- Upright side plate in a laser marker. With a cross rib it holds up the shelf for scanner and lens, under 2 kg in all, and it takes the heat of two mirror drivers.
- Datum: on the floor plate's top, beside the lens axis; y to the rear, z up.
- Floor: M4 screws from below at y 45 and 119, 3 mm dowels at y 61 and 103.
- Shelf: underside at z 247; M4 screws from above at y 11, 65, 119, dowels at y 27 and 91. The shelf starts at y -33.
- Rib: stands against the inner face at y 121 to 129; three M4 screws pass through to it at y 125, z 54, 116, 214.
- Drivers: M3 pairs, 64 apart along y, middle y 78, z 134 and 199. Controller card: M3 on 70 x 72, middle y 78, z 56.
- In front of y 29 and below z 219, hands reach through.
- 200 a year.

The plate has to hold an optical shelf steady and draw heat from the drivers, which points to aluminium. It is milled from 8 mm 6061 tooling plate in one set-up and black anodised.

The thickness is set by the M4 threads in the top and bottom edges: 8 mm leaves 2 mm of metal on either side, where 6 mm would leave 1. Those holes and the dowel holes are made in a jig.

The shelf reaches far in front of the feet, but the space below must stay open. So the plate stands from y 35 to 129, and an arm runs forward under the shelf to y -29. The arm is 13 mm high at its tip and 23 at its root. With 20 N at the tip, 64 mm out, the root sees 1280 / 705 = 1.8 MPa. A 12 mm radius joins arm and upright.

The drivers bolt flat on the face, so their heat goes straight into the plate.

The model, in OpenSCAD:

```openscad
/* Optics spine. It holds up the shelf and cools the two mirror drivers.
It is drawn lying flat: x is the brief's y + 125, y is the brief's z + 16, and z runs from the outer face to the inner one. */

$fn = 96;
eps = 0.01;

PLATE = 6;
OPTICS_PLATE = 8;
FOOT_H = 10;
FLOOR_Z = FOOT_H + PLATE;
DOWEL_L = 10;
DOWEL_TIGHT = 2.98;
SHELF_Z = 263;
RIB_Y = 246;
SPINE_OUTLINE = [[160, FLOOR_Z], [RIB_Y + OPTICS_PLATE, FLOOR_Z], [RIB_Y + OPTICS_PLATE, SHELF_Z], [96, SHELF_Z], [96, 250], [160, 240]];
SPINE_FEET = [170, 244];
SPINE_FOOT_DOWELS = [186, 228];
SPINE_HEADS = [136, 190, 244];
SPINE_HEAD_DOWELS = [152, 216];
RIB_SIDE_SCREWS = [70, 132, 230];
BOARD_INSET = 4;
CONTROLLER_AT = [203, 72];
CONTROLLER_SIZE = [78, 80];
CONTROLLER_HOLES = [for (u = [-1, 1], v = [-1, 1]) [u * (CONTROLLER_SIZE[0] / 2 - BOARD_INSET), v * (CONTROLLER_SIZE[1] / 2 - BOARD_INSET)]];
DRIVERS = [[203, 150], [203, 215]];
DRIVER_P = 64;
PITCH = 0.7;  // M4
CLEAR = 4.5;  // M4
LEAD_IN = 0.3;

function unit(v) = v / norm(v);

// The points of a corner at p, rounded by r, on the way from one point to the next.
function corner(before, p, after, r) =
    r == 0 ? [p] :
    let (
        a = unit(before - p),
        b = unit(after - p),
        half = acos(a * b) / 2,
        centre = p + unit(a + b) * r / sin(half),
        start = p + a * r / tan(half) - centre,
        from = atan2(start[1], start[0]),
        sweep = sign(cross(b, a)) * (180 - 2 * half),
        steps = ceil($fn * abs(sweep) / 360)
    )
    [for (i = [0:steps]) centre + r * [cos(from + sweep * i / steps), sin(from + sweep * i / steps)]];

// A polygon whose corners are rounded by the radii, one for each point.
module outline(points, radii) {
    n = len(points);
    polygon([for (i = [0:n - 1]) each corner(points[(i + n - 1) % n], points[i], points[(i + 1) % n], radii[i])]);
}

// The holes go down from z = 0.
module drilled(d, depth) {
    translate([0, 0, -depth])
        cylinder(d = d, h = depth + eps);
}

// Blind threads, drilled four pitches deeper.
module tapped(d, depth) {
    drilled(d, depth);
    drilled(d - PITCH, depth + 4 * PITCH);
}

// Reamed or bored holes with a lead-in.
module reamed(d, depth) {
    drilled(d, depth);
    drilled(round(d) - 0.1, depth + 1);
    translate([0, 0, -LEAD_IN])
        cylinder(r1 = d / 2, r2 = d / 2 + LEAD_IN + eps, h = LEAD_IN + eps);
}

// Two holes along x about a point.
function pair(at, pitch) = [at - [pitch / 2, 0], at + [pitch / 2, 0]];

function about(at, offsets) = [for (o = offsets) at + o];

module on(places, z) {
    for (p = places)
        translate([p[0], p[1], z])
            children();
}

DOWEL_DEPTH = DOWEL_L / 2 + 1;
RIB_MID = RIB_Y + OPTICS_PLATE / 2;
DRIVER_SCREWS = [for (at = DRIVERS) each pair(at, DRIVER_P)];

// Places on the edge of an upright plate; out is 1 for an edge that faces +y, -1 for -y.
module edge_holes(places, y, out, thick) {
    for (x = places)
        translate([x, y, thick / 2])
            rotate([-90 * out, 0, 0])
                children();
}

difference() {
    linear_extrude(OPTICS_PLATE)
        outline(SPINE_OUTLINE, [0, 0, 0, 0, 6, 12]);

    on(concat(about(CONTROLLER_AT, CONTROLLER_HOLES), DRIVER_SCREWS), OPTICS_PLATE)
        drilled(3, OPTICS_PLATE + eps);
    on([for (z = RIB_SIDE_SCREWS) [RIB_MID, z]], OPTICS_PLATE)
        drilled(CLEAR, OPTICS_PLATE + eps);

    edge_holes(SPINE_FEET, FLOOR_Z, -1, OPTICS_PLATE)
        tapped(4, 11.5);
    edge_holes(SPINE_HEADS, SHELF_Z, 1, OPTICS_PLATE)
        tapped(4, 11.5);

    edge_holes(SPINE_FOOT_DOWELS, FLOOR_Z, -1, OPTICS_PLATE)
        reamed(DOWEL_TIGHT, DOWEL_DEPTH);
    edge_holes(SPINE_HEAD_DOWELS, SHELF_Z, 1, OPTICS_PLATE)
        reamed(DOWEL_TIGHT, DOWEL_DEPTH);
}
```
